- Outer fence along the first 926 mm of a conveyor lane. It keeps pallets on their belts.
- It sits on the top edge of the lane's side plate, which is 6 mm thick. Take that edge as z = 0. The lane's two plates have inner faces 60 mm apart. The bar serves two lanes: in one the fences opposite stand as far into the lane as this one, in the other the fence opposite is flush with its plate's inner face.
- Pallets ride on round shoes of 58 mm, which have their full diameter from z = 2 to 9.5. The pallet's plate passes over everything at z = 9.5.
- The shoes should touch the fences, never the side plates, and have about 1 mm of play in all.
- At the lane's start, pallets arrive from a cross lane, square against the fence. At its end the next fence follows within 1 mm.
- Side load: 3 N from a pallet of 0.5 kg.
- Ten a year.

I need a straight edge in the band between z = 2 and 9.5, with room for screw heads under the pallet's plate. A flat bar of 10 × 5 mm gives 3 mm of contact height. An M3 button head on top ends at 6.65 mm, which leaves 2.85 mm.

The bar stands 0.5 mm proud of the plate's inner face. With the same on the other side, the lane is 59 mm wide and the 58 mm shoe has its 1 mm. Opposite the flush fence the lane is 59.5 mm wide and the play 1.5 mm, which is 0.5 mm more than asked; the shoe still stays on its belts. That fence, not this bar, must change: made 0.5 mm wider toward the lane, it brings the width to 59 mm and the play to 1 mm there too.

Both ends are sawn square. No shoe ever meets an end face, so a lead-in would do nothing.

Three 3.6 mm holes, at 30, 463 and 896 mm, take M3 screws into the plate's edge. Between them 3 N bends the bar by 3 × 433³/(48 × 70,000 × 417) = 0.17 mm, well inside the play. Aluminium bar needs only sawing and drilling.

The model, in CadQuery:

```python
"""Guide bar 926."""

import math
import cadquery as cq

LANE_W = 60
PLATE_T = 6
GUIDE_W = 10
GUIDE_T = 5
GUIDE_IN = 0.5
GUIDE_HOLE, CORNER_GUIDE = 3.6, 604  # ISO 273 coarse for M3; a bar of 604 mm, not this one, has its first screw 60 mm further in


def spread(first, last, most):
    """Evenly spaced places no more than most apart."""
    gaps = math.ceil((last - first) / most)
    pitch = (last - first) // gaps
    return [(first + last - pitch * gaps) / 2 + k * pitch for k in range(gaps + 1)]


def guide_screws(length):
    end = 30 if length > 100 else 15
    return spread(end + LANE_W * (length == CORNER_GUIDE), length - end, 480)


length = 926
mitre = 0
width = GUIDE_W
proud = GUIDE_IN

near, lead = -PLATE_T / 2 - proud, width * math.tan(math.radians(mitre))

result = (
    cq.Workplane("XY")
    .polyline([(lead, near), (length - lead, near), (length, near + width), (0, near + width)])
    .close()
    .extrude(GUIDE_T)
    .faces(">Z")
    .workplane(origin=(0, 0, 0))
    .pushPoints([(x, 0) for x in guide_screws(length)])
    .hole(GUIDE_HOLE)
)
```
